A laser cutter's electrical units sit on one upright sheet plate. Upright straps carry it, spanning two horizontal frame tubes.

- Both tubes are of steel, 40 mm high, with their outer faces in one plane. The gap between them is 387 mm. Heights below are from the top of the lower tube.
- The plate is held to each strap by two M5 screws, at 33.5 and 339.5 mm. It is taken off for repair from the outer side only, so nothing can be held behind it.
- The plate's back may stand up to 8 mm outside the tubes' faces.
- The most heavily loaded strap carries 100 N downward, acting 50 mm outside the tubes' faces.
- Indoors, inside a closed bay.
- 600 a year.

The strap has to bridge 387 mm and offer two threads that need no nut behind them. Flat bar of S235, 30 x 5 mm, does this with a saw cut and two tapped holes, and it welds straight to the tubes.

The length is 437 mm, which laps 25 mm onto each tube and leaves room for a weld. The 5 mm thickness gives an M5 screw six turns of thread and keeps the plate within its 8 mm.

The load's offset makes a couple of 100 x 50 = 5,000 N mm. Across screws 306 mm apart that is 16 N, pushing and pulling on the strap. At the upper screw, 47.5 mm from its tube, that bends the strap by at most 776 N mm, or 7 MPa on the 104 mm³ left beside the hole. Thinner bar would be strong enough, but would lose thread.

The model, in OpenSCAD:

```openscad
// Plate strap. It lies along x, which points up in the machine; the origin is its middle,
// 193.5 above the top of the lower tube. The heights below are from the floor.

$fn = 96;
eps = 0.01;

T = 1.5;  // the cabinet's sheet, below the lower tube and above the upper one
Z_BASE = 385;
Z_DECK = 855;
TUBE = 40;
Z_LOW = Z_BASE + T + TUBE / 2;
Z_HIGH = Z_DECK - T - TUBE / 2;
UPRIGHT_LENGTH = Z_HIGH - Z_LOW - TUBE;
STRAP = [30, 5];
STRAP_LENGTH = UPRIGHT_LENGTH + 50;
PANEL_SCREWS = [460, 766];

module strap() {
    difference() {
        cube([STRAP_LENGTH, STRAP[0], STRAP[1]], center = true);
        for (z = PANEL_SCREWS)
            translate([z - (Z_LOW + Z_HIGH) / 2, 0, 0])
                cylinder(d = 5, h = STRAP[1] + 2 * eps, center = true);
    }
}

strap();
```
